Design the pin that keeps a removable arm on our quadcopter. The crew puts it in and takes it out by hand, with gloves on, at every outing and in any weather.

It goes in from above, square to the arm's axis. Heights from that axis: the arm's sleeve is 38 mm outside and 30 mm inside, so its top is at +19. The upper wall has a 5.1 mm hole and the lower wall, from −15 to −19, an M5 thread. Between them the pin crosses a tube of 30 mm outside and 24 mm inside with 5.3 mm holes. Nothing may stick out below the sleeve.

Worst load: somebody lifts the whole 14 kg aircraft by one arm, 140 N along the axis. Four per aircraft, 80 a year.

Strength is no problem. 140 N shared by two shear planes puts 70 N on the thread's 14 mm², or 5 MPa. Handling and weather decide, so I turn it from 303 stainless, which needs no paint or plating and machines freely.

The shank is 5 mm thick and 38 mm long, which brings its end flush with the sleeve's underside. Only the last 6.5 mm are threaded: the 4 mm wall is filled, with 2.5 mm to spare, and the upper holes bear on plain shank. A 0.5 mm bevel helps the end find the tube's holes and the thread. Done up only by hand, a plain thread can shake loose in flight and let the arm go, so this one carries a reusable nylon locking coat. The coat lies in the thread's grooves, where the 5.1 mm hole can't scrape it, from 1 to 4 mm above the end: the first turn starts freely, and the 4 mm wall grips all the rest. I ask for a light coat, 0.2 N m at most when new, which takes 22 N each from thumb and finger on the 9 mm head. It wears with use, so a pin that turns in freely gets a new coat before it flies again.

The head is 9 mm across and 21 mm tall, and knurled. That is long enough for a gloved thumb and finger, and it seats on top of the sleeve.

The part in build123d (millimetres):

```python
"""Lock pin. z = 0 is the head's underside, 19 mm above the arm's axis; the shank points down. Knurl and thread are not drawn, nor is the thread's nylon locking coat, 1 to 4 mm above the end."""

from build123d import *

LEAD = 0.5  # lead-in chamfers
TUBE_D = 38
PIN_D = 5
PIN_HEAD_D = 9
PIN_HEAD_H = 21


def turned(profile, axis=Axis.Z):
    """A solid of revolution from (along, radius) corners."""
    with BuildPart() as solid:
        with BuildSketch(Plane.XZ):
            Polygon(*(profile if axis == Axis.X else [(r, z) for z, r in profile]), align=None)
        revolve(axis=axis)
    return solid.part


head, shank = PIN_HEAD_D / 2, PIN_D / 2
with BuildPart() as pin:
    add(turned([(-TUBE_D, 0), (-TUBE_D, shank - LEAD), (LEAD - TUBE_D, shank), (0, shank), (0, head), (PIN_HEAD_H - 1, head), (PIN_HEAD_H, head - 1), (PIN_HEAD_H, 0)]))

result = pin.part
```
